A safety scanner watches the floor behind our AGV. It needs a place to stand at the tail, and something that meets an obstacle before the scanner does.

Take the outer face of the vehicle's steel rear wall as zero, on the centreline. The scanner's round base is 76 mm across, with its centre 93 mm out. On its outer side a lug 20 mm wide, 10 to 30 mm above its underside, reaches 136 mm out. Two M5 screws enter it from below, 25 mm to each side of the centreline and 83 mm out. It weighs 0.8 kg and looks out above its base, so nothing may rise beside it. Do not reach further than 160 mm from the wall.

People will use it as a step: allow 1 kN at the outer edge. Indoor use, ten a year.

One flat plate can be both shelf and guard if it reaches beyond the scanner all round. I cut it by laser from 12 mm S355 and weld its straight edge to the rear wall. Being flat, it leaves the scanner's view free.

The plate is 220 mm wide at the wall and tapers to 72 mm at its outer edge, 141 mm out. That edge lies 10 mm beyond the scanner's base and 5 mm beyond its lug, and the slanted sides lie about 16 mm beyond the base. The two outer corners are rounded at 12 mm, so they do not catch legs or clothing.

A step of 1 kN on the edge bends the root by 141,000 N mm. With 220 × 12² / 6 = 5,280 mm³ that is 27 MPa.

Two 5.5 mm holes pass the scanner's screws from below.

The model, in CadQuery:

```python
"""Tail shelf. Carries the tail scanner and stands out round it as its guard.

y runs outward from the middle of the vehicle, so the rear wall's outer face is at y = 1387; z = 0 is the plate's underside.
"""

import cadquery as cq

PLATE = 12
BOX_Y, SLOT = 1115, 118
INNER_Y = BOX_Y + PLATE + SLOT / 2
OUTER_Y = INNER_Y + SLOT + PLATE
FACE_Y = OUTER_Y + SLOT / 2 + PLATE
NOSE_Y = -1450
GUARD_LINE = [(-84, NOSE_Y - 2.7), (-36, -1528), (36, -1528), (84, NOSE_Y - 2.7)]
SCANNER_SCREWS = [(-25, -1470), (25, -1470)]
CLEARANCE = {3: 3.4, 4: 4.5, 5: 5.5, 6: 6.6, 8: 9, 10: 11}

half = [(110, FACE_Y), (-GUARD_LINE[1][0], -GUARD_LINE[1][1])]

result = (
    cq.Workplane("XY")
    .polyline(half + [(-x, y) for x, y in half[::-1]])
    .close()
    .extrude(PLATE)
    .edges("|Z")
    .edges(">Y")
    .fillet(12)
    .faces(">Z")
    .workplane(origin=(0, 0, 0))
    .pushPoints([(x, -y) for x, y in SCANNER_SCREWS])
    .hole(CLEARANCE[5])
)
```
